- A 13-inch lifting propeller for a cargo quadcopter. It turns anticlockwise, seen from above.
- Wanted: about 45 N of thrust at 8,700 rpm from 1.1 N m. It must bear 55 N in a gust.
- It sits on a flat, round seat 22 mm across. A 6 mm shaft stands 23 mm above the seat.
- An M6 flanged nut, 9.1 mm high with a 14.2 mm flange, clamps it from above and must be fully on the thread. Drive is by friction under this clamp.
- The next motor's axis is 417 mm away.
- Users change it in the field and break it in bad landings, so it has to be cheap.
- -10 to 40 °C, dust, grass. The craft takes two of this hand: 2,000 a year.

Cheap, twisted and replaced often: that means moulding. PA6-GF30 gives stiffness without being brittle.

Three blades reach 165 mm from the axis, with 254 mm of pitch, eased within 59 mm of the axis. Whether they give 45 N at 1.1 N m is for the thrust stand.

The blade thins from about 5 mm at the root to 1.3 mm at the tip. At the hub's edge, 12 mm out, it is about 15 mm wide and 5.2 mm thick. A third of 55 N, acting 104 mm further out, gives 1,900 N mm. With a tenth of width × thickness² as section modulus, that is about 47 MPa, before the centrifugal pull. A sharp corner between blade and hub would raise this some 2.3 times, to about 108 MPa: all that damp PA6-GF30 bears. So each root has a 1.2 mm radius all round; the factor is then about 1.4, and the peak 66 MPa. The model lays this radius in flats 20° apart, and the mould is polished round there. The trailing edge keeps a 0.7 mm land so that the mould fills.

The hub is 24 mm across and 13 mm high, which leaves room for the whole nut on the shaft. Its bore is 6.1 mm. Four pockets from above and four from below, each leaving a 2.5 mm floor, thin the solid hub so that it cools evenly. If the hub narrowed upward over its whole height, its wall beneath the blades would catch the lower half of the mould by up to 0.1 mm. So it narrows by 0.6° toward both ends, over 3 mm at each, and is straight between. On the straight part the mould's parting line climbs from each blade's trailing edge to the next one's leading edge, and the cooling hub shrinks clear of the steel.

The model, in CadQuery:

```python
"""Anticlockwise propeller."""

import math
import cadquery as cq

PROP_R, PROP_PITCH, BLADES = 165, 254, 3
HUB_D, HUB_HIGH, HUB_BORE = 24, 13, 6.1
HUB_POCKET_R, HUB_POCKET_D, HUB_POCKET_FLOOR = 7.7, 5, 2.5
HUB_CORE_D = 4.2
HUB_TAPER = 3  # at each end; the mould's parting line climbs over the straight wall between
ROOT_R, ROOT_SINK = 1.2, 0.04  # the radius between blade and hub, and how far its foot lies under the hub's wall
ROOT_SLOPE, CAMBER, EDGE_LAND, TIP_ROUND = 0.68, 0.03, 0.7, 9
BLADE = (  # radius, leading edge, trailing edge, height at mid chord, thickness
    (7, 7, -7.6, 6.2, 5.3), (23, 7.6, -8.2, 6.7, 5), (39, 8.6, -10.6, 7.5, 4.6), (55, 9.3, -13.2, 8.5, 4.3), (71, 9.6, -14.4, 9.5, 3.9),
    (87, 9.5, -14.2, 10.4, 3.5), (103, 9.1, -13, 11.2, 3), (119, 8.4, -11.2, 11.8, 2.5), (135, 7.5, -9.1, 12.2, 2.1),
    (151, 6.3, -6.9, 12.4, 1.7), (167, 4.8, -4.6, 12.5, 1.3))


def mean_line(row, s):
    """The point of a blade section's mean line at s: 0 is the leading edge, 1 the trailing edge."""
    r, lead, trail, high, _ = row
    chord = lead - trail
    slope = min(PROP_PITCH / (2 * math.pi * r), ROOT_SLOPE, 0.42 + r / 140)  # true pitch, eased within 59 mm of the axis
    return cq.Vector(r, lead - s * chord, high + (0.5 - s) * chord * slope + CAMBER * chord * 4 * s * (1 - s))


def blade_outline(row):
    """A cambered aerofoil with a narrow land at its trailing edge."""
    points = []
    for k in range(-8, 9):
        s = 1 - math.cos(math.pi * k / 16)
        swell = (row[4] - 0.4 * EDGE_LAND) * 2.6 * math.sqrt(s) * (1 - s) + EDGE_LAND * math.sqrt(s)
        points.append(mean_line(row, s) + cq.Vector(0, 0, math.copysign(swell / 2, k)))
    return points


def outline_wire(points):
    return cq.Wire.assembleEdges([
        cq.Edge.makeSpline(points, parameters=list(range(17))),
        cq.Edge.makeLine(points[-1], points[0]),
    ])


def grown(points, by):
    """The outline with its sides moved out that far."""
    moved = []
    for k, point in enumerate(points):
        along = (points[(k + 1) % len(points)] - point).normalized() + (point - points[k - 1]).normalized()
        moved.append(point + along.cross(cq.Vector(1, 0, 0)) * (2 * by / along.Length ** 2))
    return moved


def root_section(out, grow, flat=False):
    """The blade's outline near the hub, grown: on a cylinder of radius out about the axis, or on a plane that far from it."""
    points = []
    for near, far in zip(*[grown(blade_outline(row), grow) for row in BLADE[:2]]):
        x = out if flat else math.sqrt(out ** 2 - near.y ** 2)
        point = near + (far - near) * ((x - near.x) / (far.x - near.x))
        points.append(point if flat else cq.Vector(math.sqrt(out ** 2 - point.y ** 2), point.y, point.z))
    return outline_wire(points)


def blade_root():
    """The radius between blade and hub, in flats 20 degrees apart. Its ends are hidden in the hub and in the blade."""
    flats = [root_section(HUB_D / 2 - ROOT_SINK + ROOT_R * (1 - math.cos(a)), ROOT_R * (1 - math.sin(a)))
             for a in map(math.radians, (0, 20, 40, 60))]
    return cq.Solid.makeLoft([root_section(6, ROOT_R, flat=True), *flats, root_section(14, -0.3, flat=True)], True)


def make_blade():
    tip_y = BLADE[-1][1] + 1.5
    plan = (  # the tip, rounded toward the leading edge
        cq.Workplane("XY")
        .moveTo(0, -20)
        .lineTo(PROP_R, -20)
        .lineTo(PROP_R, tip_y - TIP_ROUND)
        .tangentArcPoint((-TIP_ROUND, TIP_ROUND), relative=True)
        .lineTo(PROP_R - 12, tip_y)
        .lineTo(PROP_R - 12, 20)
        .lineTo(0, 20)
        .close()
        .extrude(2 * HUB_HIGH, both=True)
    )
    loft = cq.Solid.makeLoft([outline_wire(blade_outline(row)) for row in BLADE])
    return cq.Workplane(obj=loft).intersect(plan).union(cq.Workplane(obj=blade_root()))


def make_propeller():
    lean = HUB_HIGH * math.tan(math.radians(0.6))
    pocket_deep = HUB_HIGH - HUB_POCKET_FLOOR
    end_r = HUB_D / 2 - lean * HUB_TAPER / HUB_HIGH
    propeller = (
        cq.Workplane("XZ")
        .polyline([
            (HUB_BORE / 2, 0), (end_r, 0), (HUB_D / 2, HUB_TAPER),
            (HUB_D / 2, HUB_HIGH - HUB_TAPER), (end_r, HUB_HIGH), (HUB_BORE / 2, HUB_HIGH),
        ])
        .close()
        .revolve(360, (0, 0, 0), (0, 1, 0))
    )
    blade = make_blade()
    for k in range(BLADES):
        propeller = propeller.union(blade.rotate((0, 0, 0), (0, 0, 1), k * 360 / BLADES))

    pocket = cq.Solid.makeCone(
        HUB_POCKET_D / 2 - 2 * lean, HUB_POCKET_D / 2, pocket_deep, pnt=cq.Vector(0, 0, HUB_POCKET_FLOOR))
    core = cq.Solid.makeCone(HUB_CORE_D / 2, HUB_CORE_D / 2 - lean, pocket_deep)
    pockets = cq.Workplane("XY").polarArray(HUB_POCKET_R, 45, 360, 4).eachpoint(lambda loc: pocket.moved(loc))
    cores = cq.Workplane("XY").polarArray(HUB_POCKET_R, 0, 360, 4).eachpoint(lambda loc: core.moved(loc))
    return propeller.cut(pockets).cut(cores)


result = make_propeller()
```
